In a bench chiller a motor above the tank drives a long pump shaft that hangs down into the liquid. We need the piece that joins the two shafts. Heights are measured up from the pump shaft's upper shoulder.
- Pump shaft end: 5.98 mm diameter, 0 to 14 mm, with a flat 2.5 mm from the axis that starts at 1 mm.
- Motor shaft: 5.98 mm, butting on the other at 14 mm, with a flat at the same depth up to 25 mm.
- The pump shaft's only bearing is a bush 175 mm lower, so this joint must keep its top in line.
- It transmits 30 W at 3,200 rpm and carries about 0.1 kg of shaft and wheels.
- The motor's bracket is slid over the finished joint from below. Its hole is 17 mm, and its web ends up at 25 mm.
- The air there is damp.
- 2,000 a year.

The joint has to carry torque and also hold the top of a shaft that has no bearing there. A flexible coupling would let that end wander, so this is a rigid sleeve with one straight 6 mm bore. On 5.98 mm shafts it leaves 0.02 mm of play.

It is turned from 303 stainless, which cuts freely and stands the damp. The length is 24 mm: 14 mm on the pump shaft and 10 mm on the motor's, ending 1 mm short of the bracket's web.

Two M4 holes, at 7 and 19 mm, take one set screw for each shaft's flat. The torque is 30 / 335 = 0.09 N·m, or 30 N at the 3 mm shaft radius.

The outside is 16 mm, because the bracket's 17 mm hole must pass over it. From flat to surface is 8 - 2.5 = 5.5 mm, so a 5 mm set screw lies 0.5 mm below the surface and does not catch.

CAD program (OpenSCAD, mm):

```openscad
// Coupling.

$fn = 96;

COUPLING_D = 16;
COUPLING_L = 24;
COUPLING_BORE = 6;
SET_SCREWS = [7, 19];
eps = 0.01;

module coupling() {
    difference() {
        cylinder(d = COUPLING_D, h = COUPLING_L);
        translate([0, 0, -eps])
            cylinder(d = COUPLING_BORE, h = COUPLING_L + 2 * eps);
        for (z = SET_SCREWS)
            translate([0, 0, z])
                rotate([0, 90, 0])
                    cylinder(r = 2, h = COUPLING_D / 2 + eps); // M4
    }
}

coupling();
```
